Small workpieces need support close to a router bit of up to 32 mm, and this removable ring gives it. It lies in a round recess in a table plate, 63.6 mm in diameter and 2.1 mm deep, whose floor has a 44 mm hole in the middle. Two M3 countersunk screws, with heads 6 mm wide and 1.7 mm high, enter tapped holes 26.5 mm to each side of the centre. Neither ring nor screws may stand above the table, and the step down may be 0.2 mm at most. Wood slides over it, a hand may press on it with 200 N, and it should match the red anodised table. 3,000 are needed a year.

Standard 2 mm sheet in a 2.1 mm recess leaves the ring 0.1 mm low, inside the permitted step, with no face to machine. It is 6061, laser-cut, countersunk in a jig, tumbled to take off the burr, and anodised red.

The 36 mm bore clears a 32 mm bit by 2 mm all round. That leaves a lip reaching 4 mm past the recess floor. If 20 mm of the lip shares a 200 N hand, it bends at 200 × 4 ÷ (20 × 4/6) = 60 MPa, well below yield.

The outside is 63.2 mm, so the ring drops in with 0.4 mm of play and lifts out freely. Countersinks of 6.6 mm put the screw heads 0.1 mm below its face, and the 3.4 mm holes allow for the play.

The model, in FreeCAD:

```python
"""Insert ring."""

import FreeCAD as App
import Part
from FreeCAD import Vector

M3_CLEAR = 3.4
M3_SINK = 6.6
INSERT_D, INSERT_BORE, INSERT_T, INSERT_SCREW_X = 63.2, 36, 2, 26.5
INSERT_HOLES = [(side * INSERT_SCREW_X, 0) for side in (1, -1)]

ring = Part.makeCylinder(INSERT_D / 2, INSERT_T)
ring = ring.cut(Part.makeCylinder(INSERT_BORE / 2, INSERT_T))

# a 90 degree countersink is as deep as its radius
sink_depth = M3_SINK / 2
for x, y in INSERT_HOLES:
    ring = ring.cut(Part.makeCylinder(M3_CLEAR / 2, INSERT_T, Vector(x, y, 0)))
    ring = ring.cut(
        Part.makeCone(0, M3_SINK / 2, sink_depth, Vector(x, y, INSERT_T - sink_depth))
    )

result = ring
Part.show(result)
```
